- The foot of a bracket that holds a wire feeder on the side of a robot's turning column.
- Behind it: a machined upright pad, about 114 mm square, with four M10 threads, 18 mm deep. They lie 40 mm to each side of the pad's centre, and 15 mm above and below it.
- In front: a 50 mm square steel tube stands out from the centre and becomes one piece with this part.
- Feeder and bracket weigh about 21 kg. Their centre lies 155 mm out from the pad and 125 mm to one side. Allow three times the weight for shocks.
- A normal socket key must reach the screws past the tube.
- 400 a year, in a welding shop.

Since the tube has to become one with this part, I make it from weldable S235: a 106 mm square with 8 mm corners, laser-cut from 10 mm plate. It is powder-coated after welding, together with the bracket.

The square fits inside the pad with about 4 mm to spare. Four 11 mm holes meet the M10 threads. A 16 mm screw head there begins 32 mm from the centre and the tube ends at 25 mm, which leaves 7 mm for the weld and the key.

With shocks the load is about 620 N, or 96 N m at the pad. The plate tips about its lower edge, 68 mm below the upper screws, so these two share 1.4 kN, and twist and weight put up to 0.6 kN across a screw. M10 bears both. The 10 mm of thickness is there to keep the foot flat while the tube is welded on, and it lets M10 × 25 screws reach 15 mm into the threads.

The model, in build123d:

```python
"""Feeder plate, drawn lying down: its back, which meets the pad, is z = 0, with the pad's centre as the origin. Z points out along the tube, and X runs sideways."""

import math
from types import SimpleNamespace as Sizes
from build123d import *

def polar(r, degrees):
    return r * math.cos(math.radians(degrees)), r * math.sin(math.radians(degrees))


def corners(long, wide, u=0, v=0):
    return [(u + a * long / 2, v + b * wide / 2) for a, b in ((1, 1), (-1, 1), (-1, -1), (1, -1))]


CLEARANCE = {3: 3.4, 4: 4.5, 5: 5.5, 6: 6.6, 8: 9, 10: 11, 12: 13.5, 16: 17.5, 20: 22}
DRILL_POINT = 140
FEEDER_PAD = Sizes(x=5, y=256, z=622, screws=(80, 30), size=106)


def chain(arcs):
    """The face inside a round of corners, each one point or the three points of an arc."""
    edges = []
    for this, following in zip(arcs, arcs[1:] + arcs[:1]):
        if len(this) == 3:
            edges.append(Edge.make_three_point_arc(*this))
        if (this[-1] - following[0]).length > 1e-6:
            edges.append(Edge.make_line(this[-1], following[0]))
    return Face(Wire(edges))


def outline(points):
    """The face inside corners (u, v), or (u, v, radius) where they are rounded."""
    arcs = []
    for k, point in enumerate(points):
        here = Vector(*point[:2])
        if len(point) == 2 or not point[2]:
            arcs.append([here])
            continue
        back, on = ((Vector(*points[i % len(points)][:2]) - here).normalized() for i in (k - 1, k + 1))
        half = math.acos(back.dot(on)) / 2
        leg, bulge = point[2] / math.tan(half), point[2] / math.sin(half) - point[2]
        arcs.append([here + back * leg, here + (back + on).normalized() * bulge, here + on * leg])
    return chain(arcs)


def oblong(long, wide, radius=0, u=0, v=0):
    return outline([(*corner, radius) for corner in corners(long, wide, u, v)])


def disc(d, u=0, v=0):
    return Face(Wire.make_circle(d / 2, Plane((u, v, 0))))


def raised(face, plane, high, mode=Mode.ADD):
    extrude(plane * face, abs(high), dir=plane.z_dir * math.copysign(1, high), mode=mode)


def machined(cuts):
    """Takes the holes, seats, flats and pockets out of the piece."""
    for cut in cuts:
        if cut.kind in ("face", "pocket"):
            tool = Solid.extrude(Pos(0, 0, -cut.depth) * cut.face, (0, 0, cut.depth + cut.above))
            count = getattr(cut, "repeat", 1)
            add([cut.plane.location * Rot(0, 0, 360 * k / count) * tool for k in range(count)], mode=Mode.SUBTRACT)
            continue
        r = cut.d / 2
        if cut.kind == "seat":
            mouth = [(r, -cut.lead / math.tan(math.radians(cut.slope))), (r + cut.lead, 0)] if cut.fit else [(r, cut.above)]
            profile = [(0, -cut.depth), (r, -cut.depth), *mouth, (0, mouth[-1][1])]
        else:
            core = cut.drill / 2
            tip = cut.drill_depth + core / math.tan(math.radians(getattr(cut, "point", DRILL_POINT) / 2))
            step = [(core, -cut.depth), (r, -cut.depth)] if core < r else []
            profile = [(0, -tip), (core, -cut.drill_depth), *step, (r, 0), (0, 0)]
        tool = Solid.revolve(Plane.XZ * outline(profile), 360, Axis.Z)
        add([cut.plane.location * Pos(*spot) * tool for spot in cut.spots], mode=Mode.SUBTRACT)


def pierced(face, d, spots):
    return face - [disc(d, *spot) for spot in spots]


def sheet(thick, face, flanges=(), cuts=()):
    """A flat face, and flanges (angle of the edge's normal, distance of the edge, outline along and up from the bend) that fold up by 90 degrees at a radius of one thickness."""
    return Sizes(thick=thick, face=face, flanges=flanges, cuts=cuts)


def flange_plane(thick, angle, distance):
    """The outer face of a flange; its origin lies where the bend ends."""
    return Plane((*polar(distance + 2 * thick, angle), 2 * thick), x_dir=(*polar(1, angle + 90), 0), z_dir=(*polar(1, angle), 0))


def flange_root(face):
    return face.edges().sort_by(Axis.Y)[0].bounding_box()


FEEDER_PLATE = sheet(10, pierced(oblong(FEEDER_PAD.size, FEEDER_PAD.size, 8), CLEARANCE[10], corners(*FEEDER_PAD.screws)))
sizes = FEEDER_PLATE

t = sizes.thick
with BuildPart() as part:
    raised(sizes.face, Plane.XY, t)
    for angle, distance, face in sizes.flanges:
        plane, box = flange_plane(t, angle, distance), flange_root(face)
        raised(face, plane, -t)
        bend = chain([[Vector(distance, 2 * t) + Vector(*polar(r, a)) for a in turn] for r, turn in ((2 * t, (-90, -45, 0)), (t, (0, -45, -90)))])
        raised(bend, Plane(plane.x_dir * box.max.X, x_dir=plane.z_dir, z_dir=-plane.x_dir), box.size.X)
    machined(sizes.cuts)

result = part.part
```
